Under the right side fin of a swimming toy, a sealed motor capsule and its propeller need a lower cage that holds the capsule, feeds water to the blades and keeps fingers out. Datum is the shaft axis at the motor's rear face; aft and outboard are positive. The capsule is 15 mm across with flats 13 mm apart at -21.5 mm; from there it tapers by 0.5° a side going aft and by 30° a side going forward. It runs from -24.5 to 1.2 mm, then has a 7 mm neck to 4 mm. The 15 mm propeller is centred at 6 mm, with its hub ending at 8 mm. The structure above ends level with the axis. It carries the upper halves of the propeller's ring and vanes, and two ribs that rest on the capsule's top at -13.4 and -5.4 mm. It offers screw bosses at 13.5 outboard, -5 aft and at 15.5 inboard, -19 aft, and a 1.8 mm peg at 12.5 outboard, -13.5 aft. The keel's side is 11.6 mm inboard. The toy, 2 N in weight, stands on this part and its twin. Openings may not exceed 7 mm. Make 100,000 a year.

The cage must be open to water yet closed to fingers. I make it a half pod in ABS, 11 mm in radius and 1.5 mm thick, moulded in a plain two-plate tool because every slot and rib draws vertically.

Four slots on each side of a central spine, 2.8 mm wide, feed the propeller. Round the blades the pod becomes half a ring of 9.5 mm inner radius, 2 mm clear of the tips. Two upright half-vanes, 1.2 mm thick and 3.1 mm off the axis, leave 5.0 mm between them and 5.8 mm to the ring.

A cross rib cradles the capsule with about 0.02 mm to spare. A second rib holds the neck, and a short one ahead of the capsule takes the thrust; together they leave 0.18 mm of play along the shaft, since their draft takes up 0.12 of the 0.3 mm drawn at their tops. Two ears, 1.6 mm thick, take the screws, and the peg locates the outer one. A small skid under the rounded nose extends the standing surface forward. Its foot lies 0.15 mm higher than the pod's, so it touches a level floor only once the toy tips forward by about 1.3°.

CAD program (CadQuery, mm):

```python
"""Right guard, drawn as the left one and mirrored at the end.

x runs to the toy's left from its middle plane, y aft from its snout, z up from the guards' undersides.
The brief's datum lies at x -21.5, y 123, z 11 in the finished part, where outboard is -x.
"""

from math import radians, tan
import cadquery as cq

THIN = 1.5
DRAFT = 1
GAP = 0.2
CLEAR = 2.3
SIDES = (1, -1)  # left, right
GUARD_SCREW = (35, 118)
GUARD_PEG = (34, 109.5)
KEEL_SCREW = (6, 104)
PEG_D = 1.8
POD_X, POD_Z, POD_R, POD_NOSE, POD_FULL, POD_END = 21.5, 11, 11, 95, 105.5, 134
SLOTS, SLOT_W, SLOT_Z = (103.5, 111.5, 116, 120.5), 2.8, 8.4
CRADLE_Y = 107.5
RIB = 1.2
SKID_Y = 99
VANE_X, VANE_Y, VANE_T = 3.1, (131.2, 133.6), 1.2
MOTOR_Y = 123
MOTOR_D = 12
MOTOR_FLATS = 10
CUP_WALL = 1.2
CUP_PLAY = 0.3
CUP_L = 21.5
NECK_D = 7
NECK_L = 4
NOSE_L = 3
LID_T = 1.6


def mirrored(half):
    """The closed outline that a half makes with its mirror image."""
    return [*half, *[(-x, y) for x, y in half[::-1]]]


def prism(x0, x1, y0, y1, z0, z1, draft=DRAFT, corner=0):
    """An oblong at z0, drawn up or down to z1; it narrows by the draft on the way."""
    width, length = abs(x1 - x0), abs(y1 - y0)
    inset = abs(z1 - z0) * tan(radians(draft))
    foot = cq.Sketch().rect(width, length)
    top = cq.Sketch().rect(width - 2 * inset, length - 2 * inset)
    if corner:
        foot = foot.vertices().fillet(corner).reset()
        top = top.vertices().fillet(corner - inset).reset()
    return (
        cq.Workplane("XY", origin=((x0 + x1) / 2, (y0 + y1) / 2, z0))
        .placeSketch(foot, top.moved(cq.Location((0, 0, z1 - z0))))
        .loft(ruled=True)
    )


def vanes(way):
    """The upper (way 1) or lower (-1) halves of two vanes that keep fingers from the left propeller"""
    (front, rear), half = VANE_Y, VANE_T / 2
    section = mirrored([(0.25, front), (half, front + 0.6), (half, rear - 0.8), (0.25, rear)])
    root = [(1.5 * x, y + 0.1 * (1 if y > front + 1 else -1)) for x, y in section]
    reach = ((POD_R - THIN) ** 2 - (VANE_X - VANE_T) ** 2) ** 0.5 + 0.1
    return [
        cq.Workplane("XY", origin=(POD_X + side * VANE_X, 0, POD_Z + way * 0.1))
        .polyline(section)
        .close()
        .workplane(offset=way * (reach - 0.1))
        .polyline(root)
        .close()
        .loft(ruled=True)
        for side in SIDES
    ]


def pod_body(depth):
    """All of the left pod that lies deeper than depth under its skin."""
    radius, nose, rear = POD_R - depth, POD_FULL - POD_NOSE - depth, POD_END - POD_FULL + depth
    return (
        cq.Workplane(cq.Plane(origin=(POD_X, POD_FULL, POD_Z), xDir=(0, 0, 1), normal=(-1, 0, 0)))
        .moveTo(0, -nose)
        .ellipseArc(radius, nose, -90, 0)
        .lineTo(radius, rear)
        .lineTo(0, rear)
        .close()
        .revolve(360, (0, 0, 0), (0, 1, 0))
    )


def can(margin, y, length):
    """A length of the motor with its two flats, grown by a margin, centred on y."""
    flats = cq.Workplane("XY", origin=(POD_X, y, POD_Z)).box(30, 2 * length, MOTOR_FLATS + 2 * margin)
    return (
        cq.Workplane("XZ", origin=(POD_X, y, POD_Z))
        .circle(MOTOR_D / 2 + margin)
        .extrude(length / 2, both=True)
        .intersect(flats)
    )


def make_room():
    """The hollow of the left pod, less the ribs that hold the motor cup"""
    shoulder, nose = MOTOR_Y + CUP_WALL, MOTOR_Y - CUP_L - NOSE_L
    neck = cq.Workplane("XZ", origin=(POD_X, MOTOR_Y, POD_Z)).circle((NECK_D + 0.05) / 2).extrude(-NECK_L)
    return (
        pod_body(THIN)
        .cut(prism(5, 40, CRADLE_Y - RIB / 2, CRADLE_Y + RIB / 2, POD_Z + 1, -1, -0.7))
        .cut(prism(POD_X - 5, POD_X + 5, shoulder + 0.2, shoulder + 0.2 + RIB, POD_Z + 1, -1, -0.7))
        .cut(prism(POD_X - 0.6, POD_X + 0.6, 90, nose - 0.1, POD_Z - 2, 0, -0.7))
        .union(can(CUP_PLAY + CUP_WALL - 0.03, CRADLE_Y, 4))
        .union(neck)
    )


def make_left_guard():
    """A slotted half cage that cradles the motor cup, with vanes behind the propeller and a skid to stand on"""
    ears = [
        (POD_X, GUARD_SCREW[0] + 2.8, GUARD_PEG[1] - 2.8, GUARD_SCREW[1] + 2.8),
        (KEEL_SCREW[0] - 2.8, POD_X, KEEL_SCREW[1] - 2.8, KEEL_SCREW[1] + 2.8),
    ]
    guard = pod_body(0)
    for ear in ears:
        guard = guard.union(prism(*ear, POD_Z, POD_Z - LID_T, 2, 2))
    guard = guard.union(prism(POD_X - 0.6, POD_X + 0.6, SKID_Y, POD_FULL, 0.15, 4, -DRAFT))

    waste = (
        cq.Workplane("YZ")
        .polyline([(80, POD_Z), (POD_END, POD_Z), (POD_END - 0.3, -1), (150, -1), (150, 30), (80, 30)])
        .close()
        .extrude(50)
    )
    guard = guard.cut(make_room()).cut(waste)

    for y in SLOTS:
        for way in SIDES:
            guard = guard.cut(
                prism(POD_X + way * 1.1, POD_X + way * 13, y - SLOT_W / 2, y + SLOT_W / 2, SLOT_Z, -1, -DRAFT)
            )
    for vane in vanes(-1):
        guard = guard.union(vane)

    for at, d in ((GUARD_SCREW, CLEAR), (KEEL_SCREW, CLEAR), (GUARD_PEG, PEG_D + GAP)):
        guard = guard.cut(cq.Workplane("XY", origin=(*at, POD_Z + 1)).circle(d / 2).extrude(-LID_T - 1))
    return guard


result = make_left_guard().mirror("YZ")
```
